To lock a spring drum to the pelvis of an exoskeleton, a 5 mm steel pin moves 7 mm parallel to the hip axis, 63 mm from it, and must find a place to enter at every 7.5° of the drum's turn. The disc that receives it is screwed to the drum's flange, the datum, which is 120 mm across and has eight M3 threads at 56.5 mm radius (18.75°, then every 45°); a bearing of 101.6 mm outside diameter stands 2.45 mm out of the flange and has to be held in, a fixed housing of 92 mm diameter passes through the middle, and the withdrawn pin and its guide end 6.5 mm from the flange. With the drum on its stop the pin bears 94.5 Nm, or 1.5 kN. Two a year are made.

A place every 7.5° means 48 holes on a 126 mm circle. They are 5.5 mm across, so the pin enters with 0.5 mm of play, and the pitch of 8.2 mm leaves 2.7 mm between them.

The disc is 5.5 mm thick, which leaves 1 mm to the pin's guide. At 1.5 kN the pin presses with 1,500 / (5 × 5.5) = 55 MPa, which 7075 bears easily. The 138 mm outside leaves 3.2 mm beyond the holes.

The bore is stepped: 101.6 mm over the bearing, then a 96 mm lip that keeps its outer ring in and clears the housing by 2 mm. The screws are countersunk because the guide is so near. Their heads fall midway between holes and leave about 1.5 mm of metal.

It is turned from tube, and the hole circles are drilled on the mill.

The model, in build123d:

```python
"""Ratchet disc. Z is the hip axis: the drum's flange bears on the face at Z = 61, and the pin enters from the face at Z = 55.5."""

import math
from build123d import *

CLEAR = {3: 3.4, 4: 4.5, 5: 5.5, 6: 6.6}
SINK = 2.24  # head of an ISO 10642 screw, in diameters
DRUM_BEARING_Z = 58.55
DISC_Z = 55.5
DRUM_Z = 61
DRUM_BORE_R = 48
RATCHET_DISC = [(DRUM_BORE_R, DISC_Z, 0.5), (69, DISC_Z, 0.5), (69, DRUM_Z, 0.5), (50.8, DRUM_Z, 0.5), (50.8, DRUM_BEARING_Z), (DRUM_BORE_R, DRUM_BEARING_Z)]
RATCHET_HOLES, RATCHET_HOLE_D, DRUM_SCREWS = (63, 48, 0), 5.5, (56.5, 8, 18.75)


def polar(radius, angle):
    return radius * math.cos(math.radians(angle)), radius * math.sin(math.radians(angle))


def pattern(radius, count, first):
    return [polar(radius, first + 360 * k / count) for k in range(count)]


def inboard(z):
    return Plane.XY.offset(z)


def outboard(z):
    """The face at depth z that looks outward; Y is still up."""
    return Plane((0, 0, z), x_dir=(-1, 0, 0), z_dir=(0, 0, -1))


def outside(spots):
    """The same spots, seen from an outboard face."""
    return [(-x, y) for x, y in spots]


def chamfered(outline):
    points = []
    for k, (r, z, *size) in enumerate(outline):
        here = Vector(r, z)
        neighbours = [Vector(outline[i % len(outline)][:2]) for i in (k - 1, k + 1)]
        points += [here + (n - here).normalized() * size[0] for n in neighbours] if size else [here]
    return [(p.X, p.Y) for p in points]


def half_section(outline):
    return Face(Wire.make_polygon([(r, 0, z) for r, z in chamfered(outline)]))


def bore(face, spots, outline):
    tool = Solid.revolve(half_section(outline), 360, Axis.Z)
    add([face.location * Pos(x, y) * tool for x, y in spots], mode=Mode.SUBTRACT)


def holes(face, spots, d, depth):
    bore(face, spots, [(0, 0), (d / 2, 0), (d / 2, -depth), (0, -depth)])


def sunk_holes(face, spots, m, depth):
    head, r = SINK * m / 2, CLEAR[m] / 2
    bore(face, spots, [(0, 0), (head, 0), (r, r - head), (r, -depth), (0, -depth)])


with BuildPart() as part:
    revolve(half_section(RATCHET_DISC), Axis.Z)
    holes(inboard(DRUM_Z), pattern(*RATCHET_HOLES), RATCHET_HOLE_D, DRUM_Z - DISC_Z)
    sunk_holes(outboard(DISC_Z), outside(pattern(*DRUM_SCREWS)), 3, DRUM_Z - DISC_Z)

result = part.part
```
